- Takes a purge cabinet's gas, air, mains and network lines below its rear door, which must open with the lines connected.
- Datum: bottom centre of the frame's rear face; x to the operator's right, z up.
- Frame: sill centred z 19, posts centred x ±329.7 with inner faces at ±310.7. Cabinet width 700 mm.
- Units (x, z): nitrogen (-290, 122), air (-290, 54) and mains gland (235, 92), necks 16 mm; exhaust (-255, 88), 28 mm; network (285, 92), 22 mm.
- Inside at (150, 92): an 80 mm fan, M4 on a 71.5 mm square, blowing out leaked nitrogen. Keep fingers out.
- Door: 617 mm wide, lower edge z 152. Its rim presses on 9 mm wide foam in a plane 21 mm inside the frame's rear face. Seats exist at the sides from z 165 up; the bottom seat is missing.
- Hoses get tugged. 30 a year.

The panel holds the connections and the fan, and it completes the seat of the door's seal.

It is 1.21 mm DC01 steel, laser cut, folded and powder coated. Against a tugged hose it is about 1.5 times as stiff as 1.52 mm aluminium (E x t³: 372 against 246), and on a panel this small that costs only some 0.7 kg.

The face is 700 x 150 mm. Its top edge folds 22 mm inward and then 14 mm up, which puts the foam's bottom seat in line with the side seats. The fold is 617 mm wide, so it passes between the posts with 2 mm at each end.

The fan blows through nine slots within a 76 mm circle. They are 4 mm high, too narrow for a finger, and open about 2,300 mm². Round holes 0.3 mm over size take the necks, and five M5 screws hold the panel to sill and posts.

The model, in build123d:

```python
"""Utility panel.

The solid's origin is the bottom centre of its outer face, 1.21 mm behind the frame's rear face; x runs to the operator's right, y up, z into the cabinet.
The constants give places in the cabinet, where z is the height over the floor: 80 mm more than in the brief.
"""

from build123d import *

X, Y, Z = Vector(1, 0, 0), Vector(0, 1, 0), Vector(0, 0, 1)
HERE = Location()
CUT = Mode.SUBTRACT
BOTH = (-1, 1)


def seat(point, out, across=None):
    """A place whose z points out of a face."""
    return Plane(point, x_dir=across if across is not None else (Y if abs(Vector(out).X) > 0.9 else X), z_dir=out).location


def seats(points, out, on=HERE):
    return [on * seat(p, out) for p in points]


def square(half, z=0):
    return [(i * half, k * half, z) for i in BOTH for k in BOTH]


SHEET = 1.21
BRACKET = 3.04
TUBE = 38.1
CLEAR = {2.5: 2.9, 3: 3.4, 4: 4.5, 5: 5.5, 6: 6.6, 8: 9}
WIDE = {4: 5.3, 5: 6.5}  # clearance where a sheet meets the welded frame
PANEL_HOLE = {12: 12.2, 16: 16.3, 19: 19.2, 22: 22.3, 28: 28.3}  # for a unit's threaded neck; 22.3 is that of IEC 60947-5-1
WIDTH = 700
DEPTH = 630
BOTTOM_Z = 80
SIDE_X = WIDTH / 2
UTILITY_TOP = 230
FRAME_X = SIDE_X - SHEET
FRAME_Y = DEPTH / 2 - SHEET
POST_X = FRAME_X - TUBE / 2
SILL_Z = BOTTOM_Z + TUBE / 2
UTILITY_AT = seat((0, DEPTH / 2, BOTTOM_Z), -Y)
UTILITY_SCREWS = seats([(x, DEPTH / 2, SILL_Z) for x in (-200, 0, 200)] + [(s * POST_X, DEPTH / 2, 205) for s in BOTH], Y)
DOOR_W = 617
DOOR_DEPTH = 18
JAMB_DEPTH = DOOR_DEPTH + BRACKET
THRESHOLD = 14
JAMB_Y = FRAME_Y - JAMB_DEPTH
UTILITY_Z = 172
NITROGEN_Z = 202
AIR_Z = 134
EXHAUST_Z = 168
BULKHEADS = seats([(x, DEPTH / 2, z) for x, z in ((-290, NITROGEN_Z), (-290, AIR_Z), (-255, EXHAUST_Z))], Y)
FAN_AT, GRILLE_R, GRILLE_SLOT, GRILLE_ROWS = seat((150, FRAME_Y, UTILITY_Z), -Y), 37, 4, range(-28, 29, 7)
FAN_HOLES = 35.75
FAN_SCREWS = seats(square(FAN_HOLES, -SHEET), -Z, FAN_AT)
GLAND_AT, LAN_AT = seats([(x, DEPTH / 2, UTILITY_Z) for x in (235, 285)], Y)


def block(x0, x1, y0, y1, z0, z1, mode=Mode.ADD, at=HERE):
    with Locations(at * Pos((x0 + x1) / 2, (y0 + y1) / 2, (z0 + z1) / 2)):
        Box(abs(x1 - x0), abs(y1 - y0), abs(z1 - z0), mode=mode)


def outline(corners):
    """A sketch through corners (u, v) or (u, v, radius)."""
    with BuildSketch(mode=Mode.PRIVATE) as sketch:
        Polygon(*[c[:2] for c in corners], align=None)
        for c in corners:
            if len(c) > 2 and c[2]:
                fillet(sketch.vertices().sort_by_distance((c[0], c[1], 0))[0], c[2])
    return sketch.sketch


def oblong(x0, x1, y0, y1, r=0):
    return outline([(x0, y0, r), (x1, y0, r), (x1, y1, r), (x0, y1, r)])


def centred(w, h, r=0):
    return oblong(-w / 2, w / 2, -h / 2, h / 2, r)


def prism(sketch, z0, z1, mode=Mode.ADD, at=HERE):
    extrude(at * Pos(Z=min(z0, z1)) * sketch, abs(z1 - z0), dir=Plane(at).z_dir, mode=mode)


def folded(path, t):
    """The section of a bent sheet: the metal lies left of the path; inside radius t."""
    points = [Vector(*p) for p in path]
    ways = [(b - a).normalized() for a, b in zip(points, points[1:])]
    near, far = [], []
    for p, a, b in zip(points, [ways[0]] + ways, ways + [ways[-1]]):
        q, turn = p + Z.cross(a + b) * t / (1 + a.dot(b)), a.cross(b).Z
        radii = (0, 0) if abs(turn) < 1e-6 else (2 * t, t) if turn > 0 else (t, 2 * t)
        near.append((p.X, p.Y, radii[0]))
        far.append((q.X, q.Y, radii[1]))
    return outline(near + far[::-1])


def drill(places, d, depth, home=HERE):
    """Holes into the faces at these places, for a piece that stands at home."""
    with Locations(*[home.inverse() * p * Pos(Z=-depth / 2) for p in places]):
        Cylinder(d / 2, depth, mode=CUT)


top, half, deep = UTILITY_TOP - BOTTOM_Z, DOOR_W / 2, DEPTH / 2 - JAMB_Y
with BuildPart() as part:
    prism(oblong(-SIDE_X, SIDE_X, 0, top, 1), 0, SHEET)
    block(-half - 1.5, half + 1.5, top - 4, top, 0, SHEET, CUT)  # bend reliefs
    prism(folded([(top - 5, 0), (top, 0), (top, deep), (top + THRESHOLD, deep)], SHEET), -half, half, at=Plane.YZ.location)
    for places, d in ((UTILITY_SCREWS, WIDE[5]), (FAN_SCREWS, CLEAR[4]), (BULKHEADS[:2] + [GLAND_AT], PANEL_HOLE[16]),
                      ([LAN_AT], PANEL_HOLE[22]), (BULKHEADS[2:], PANEL_HOLE[28])):
        drill(places, d, SHEET, UTILITY_AT)
    for y in GRILLE_ROWS:
        prism(centred(round(2 * (GRILLE_R ** 2 - y ** 2) ** 0.5), GRILLE_SLOT, 1.5), -SHEET, 0, CUT, UTILITY_AT.inverse() * FAN_AT * Pos(Y=y))

result = part.part
```
